Two motor-driven refrigerant valves, 180 g each, hang in the pipework of a rack chiller. Please design the bracket that keeps them still, so that the pipe joints don't carry them.

Take the left M5 stud in the drip pan, seen from the rear, as x 0, y 0, and the pan's floor as z 0; y points to the front. The second stud stands at x 121. The valves are upright at x 44 and x 92. Each sits in a cushioned clip whose flat back lies in the plane y 15. The clips' M4 screws enter from the front at x 24 and x 72, z 114.5.

The valves' coils, 38 mm across about axes at y 26.6, start at z 123.5. A lagged pipe 25.5 mm across stands at x 0, y −26.4, from z 76 up. Leaks and condensation can wet the pan. Yearly need: 1,500.

The valves weigh only 0.36 kg together, so stiffness matters more than strength. The bracket is 1.52 mm galvanised sheet, cut and folded on standard tools; 1,500 a year don't repay a press tool, and the zinc stands a wet pan.

A flat plate standing 120 mm high would swing to front and rear. Its two sides are therefore folded back 26 mm, which makes it a channel. The wings still pass the lagged pipe by 7 mm.

From each wing a foot turns outward to its stud, with a 5.5 mm hole. The feet end 2 mm short of the upright bends, so the folds don't run into each other.

The coils overhang the plate. Its top edge stops at 121.5 mm, 2 mm below them and 7 mm above the clip screws. These screws need thread in thin sheet: drawn collars add 1.3 mm, which gives 2.8 mm, or four turns of M4, without loose nuts.

The model, in FreeCAD:

```python
"""Valve bracket, in the chiller's coordinates: the brief's x 0, y 0, z 0 lies at x -72, y 77.4, z 1.52 here; the axes point the same way."""

import math
import FreeCAD as App
import Part
from FreeCAD import Vector

X, Y, Z = Vector(1, 0, 0), Vector(0, 1, 0), Vector(0, 0, 1)
SIDES = (1, -1)
T_BASE = 1.52
BEND = 1.5
K_BASE = BEND + T_BASE
COLLAR = 1.3
CLEAR_M5 = 5.5
TEE_STOP = 6
VALVE_STOP = 13
NIPPLE = 40
Y_COLD = 104
X_EVAP = 77
Z_EVAP_LOW = 44
X_EVAP_STOP = X_EVAP - 11
FEED_TEE = Vector(X_EVAP_STOP - NIPPLE - TEE_STOP, Y_COLD, Z_EVAP_LOW)
HOT_VALVE = FEED_TEE + Z * (TEE_STOP + NIPPLE + VALVE_STOP)
COLD_VALVE = HOT_VALVE - X * 48
CLIP_BAND = 0.6
CUSHION = 3
CLIP_REACH = 12
EXPANSION_D = 16
CLIP_WALL, CLIP_TAB = CUSHION + CLIP_BAND, 2 * CLIP_BAND
X_VALVE_BRACKET, Y_VALVE_BRACKET = (-59, 36), Y_COLD - EXPANSION_D / 2 - CLIP_WALL

VALVE_STUDS = [Vector(x + 13 * s, Y_VALVE_BRACKET - 15, 0) for x, s in zip(X_VALVE_BRACKET, (-1, 1))]
CLIP_SCREWS = [valve + Vector(-EXPANSION_D / 2 - CLIP_REACH, CLIP_TAB - EXPANSION_D / 2 - CLIP_WALL, 13) for valve in (COLD_VALVE, HOT_VALVE)]


def flange(a, b, inward, up, height):
    """A right-angle bend and its leg, along the sharp outer corner from a to b."""
    def point(u, v):
        return a + inward * u + up * v

    outer = K_BASE - K_BASE * math.sqrt(0.5)
    inner = K_BASE - BEND * math.sqrt(0.5)
    section = Part.Wire([
        Part.makeLine(point(0, height), point(0, K_BASE)),
        Part.Arc(point(0, K_BASE), point(outer, outer), point(K_BASE, 0)).toShape(),
        Part.makeLine(point(K_BASE, 0), point(K_BASE, T_BASE)),
        Part.Arc(point(K_BASE, T_BASE), point(inner, inner), point(T_BASE, K_BASE)).toShape(),
        Part.makeLine(point(T_BASE, K_BASE), point(T_BASE, height)),
        Part.makeLine(point(T_BASE, height), point(0, height)),
    ])
    return Part.Face(section).extrude(b - a)


def drills(places, d, way):
    return [Part.makeCylinder(d / 2, 14, place - way * 7, way) for place in places]


def collars(places, depth):
    """Extruded M4 collars on the far face of a sheet, which lies depth under the screws' heads."""
    return [Part.makeCylinder((4 + T_BASE) / 2, COLLAR, place - Y * (depth + COLLAR), Y) for place in places]


y, z0, z1 = Y_VALVE_BRACKET, T_BASE + K_BASE, CLIP_SCREWS[0].z + 7
width = X_VALVE_BRACKET[1] - X_VALVE_BRACKET[0] - 2 * K_BASE
part = Part.makeBox(width, T_BASE, z1 - z0, Vector(X_VALVE_BRACKET[0] + K_BASE, y - T_BASE, z0))

flanges = []
for x, s in zip(X_VALVE_BRACKET, SIDES):
    flanges.append(flange(Vector(x, y, z0), Vector(x, y, z1), X * s, Y * -1, 26))
    flanges.append(flange(Vector(x + s * T_BASE, y - 26, T_BASE), Vector(x + s * T_BASE, y - K_BASE - 2, T_BASE), Z, X * -s, 22))

part = part.multiFuse(flanges + collars(CLIP_SCREWS, CLIP_TAB + T_BASE)).removeSplitter()
part = part.cut(drills(CLIP_SCREWS, 4, Y) + drills(VALVE_STUDS, CLEAR_M5, Z))

result = part
Part.show(result)
```
